Two spherical rod ends, 630 mm apart between ball centres, are to be linked by a rod that keeps a robot's wrist level. Each has an M20 × 1.5 shank, one right-hand and one left-hand, that ends 78 mm from the ball centre, is threaded over its last 43 mm and carries a 10 mm lock nut. The rod pushes and pulls with up to 5.6 kN from the drive and an estimated 12 kN in a crash; a fitter must be able to fine-tune the length in place, in an oily press shop, and 300 are needed a year.

Opposite threads at the two ends make the rod itself the adjuster: one turn changes the length by 3 mm, with both rod ends still pinned. Flats 22 mm across, near one end, take the spanner.

A tube gives the most buckling strength for its weight. At 25 × 3.5 mm in S355 it buckles at π² × 210,000 × 14,000 / 630² ≈ 73 kN, six times the crash load. The weakest section is at the threads, where 177 mm² remains: 12,000 / 177 = 68 MPa.

The tube is 526 mm long, so each shank engages 26 mm, 1.3 times its diameter. Threads 34 mm deep leave 8 mm at the bottom, enough for the 7 mm of shank thread outside the nut. The flats start 49 mm from the end, clear of the tapped length.

Precision tube needs only sawing, drilling, tapping and two milled flats before it is painted.

The model, in CadQuery:

```python
"""Rear rod. It stands on its right-hand-threaded end, 52 mm from the centre of that rod end's ball, and runs up along z."""

import math
import cadquery as cq

ARM = 630  # between the ball centres
DRILL_POINT = 140
REAR_ROD = dict(d=25, wall=3.5, end=52, drill=18.5, thread=34, flats=22, flats_at=(47, 73))
ROD_END = dict(screw=20, pitch=1.5)  # DIN ISO 12240-4, series E


def point_of(d):
    return d / 2 / math.tan(math.radians(DRILL_POINT / 2))


REAR_ROD_L = ARM - 2 * REAR_ROD["end"]

low, high = REAR_ROD["flats_at"]
thread, drill = REAR_ROD["thread"], REAR_ROD["drill"]
depth = thread + 3 * ROD_END["pitch"]

rod = (
    cq.Workplane("XY")
    .circle(REAR_ROD["d"] / 2)
    .circle(REAR_ROD["d"] / 2 - REAR_ROD["wall"])
    .extrude(REAR_ROD_L)
)

# threaded hole and its drill point, at both ends
hole = (
    cq.Workplane("XZ")
    .polyline([
        (0, 0),
        (ROD_END["screw"] / 2, 0),
        (ROD_END["screw"] / 2, thread),
        (drill / 2, thread),
        (drill / 2, depth),
        (0, depth + point_of(drill)),
    ])
    .close()
    .revolve(360, (0, 0), (0, 1))
)
rod = rod.cut(hole).cut(hole.mirror("XY", (0, 0, REAR_ROD_L / 2)))

# flats for a spanner
for side in (-1, 1):
    flat = (
        cq.Workplane("YZ")
        .center(side * (REAR_ROD["flats"] / 2 + 10), (low + high) / 2)
        .rect(20, high - low)
        .extrude(REAR_ROD["d"], both=True)
        .edges("|X")
        .fillet(6)
    )
    rod = rod.cut(flat)

result = rod
```
